A plate reader can measure a well from above or below. Each direction has its own light guide, and this swinging part brings one of the two in front of a filter while the other is shut off.

- Turned by a stepper motor, 0.06 N m, with a 5 mm flatted shaft. The motor faces a flat wall, 13 mm away, with a 2 mm boss.
- Wall: a 10 mm light hole, 28 mm from the shaft's axis.
- Two 5 mm round posts join wall and motor, 16.26 mm either side of the axis, on a line square to the direction of the light hole.
- Light guides: ends 8 mm across and 8 mm long, then a 10 mm body on the motor's side. They must be removable.
- The motor's body reaches 18 mm from its axis.
- Two in each reader, so 800 a year.

Only one guide may feed the filter, and the idle one must face solid wall. The arm carries two 8 mm bores at 28 mm radius, 26° apart, which puts them 12.6 mm from each other. With one on the light hole, the other's edge is 12.6 - 4 - 5 = 3.6 mm from the hole. At 28 mm the guides' bodies also pass 5 mm outside the motor.

The posts set both end positions, so no sensor is needed. The arm widens into two shoulders 6.16 mm from the axis, which meet a post at exactly 13° each way. They touch about 15.8 mm out, where the motor pushes with 60 N mm / 15.8 mm = 3.8 N.

The arm is 8 mm thick, the length of a guide's end, and fits the 11 mm between wall and motor boss. M3 set screws hold each guide and the shaft.

Bore positions decide the light path, so the arm is milled and reamed from 6061-T6 aluminium. Black anodising absorbs stray light.

The part in CadQuery (millimetres):

```python
"""Selector."""

import math
import cadquery as cq

SIDES = (-1, 1)
PORT = 8
SELECTOR_R = 28
SELECTOR_TURN = 26
SELECTOR_T = 8
SELECTOR_HALF = 19.5
SELECTOR_STOP = 5
SMALL_PITCH = 23

TURN = math.radians(SELECTOR_TURN / 2)
SELECTOR_PORTS = [(SELECTOR_R * math.cos(TURN), s * SELECTOR_R * math.sin(TURN)) for s in SIDES]  # to the top probe, to the bottom one
DIAGONAL = SMALL_PITCH / math.sqrt(2)

shoulder, end = DIAGONAL * math.sin(TURN) + SELECTOR_STOP / 2, SELECTOR_R + 10
half = [(-7, 7), (shoulder, 7), (shoulder, SELECTOR_HALF), (end, SELECTOR_HALF)]
arm = (
    cq.Workplane("XY")
    .polyline(half + [(x, -y) for x, y in half[::-1]])
    .close()
    .extrude(SELECTOR_T)
    .edges("|Z")
    .fillet(3.1)
    .faces(">Z")
    .workplane(origin=(0, 0, SELECTOR_T))
    .hole(5)
    .pushPoints(SELECTOR_PORTS)
    .hole(PORT)
)
arm = arm.cut(cq.Workplane("YZ", origin=(0, 0, SELECTOR_T / 2)).circle(3 / 2).extrude(-7))
for s, (x, y) in zip(SIDES, SELECTOR_PORTS):
    arm = arm.cut(
        cq.Workplane("XZ", origin=(x, y, SELECTOR_T / 2)).circle(3 / 2).extrude(-s * SELECTOR_HALF)
    )

result = arm
```
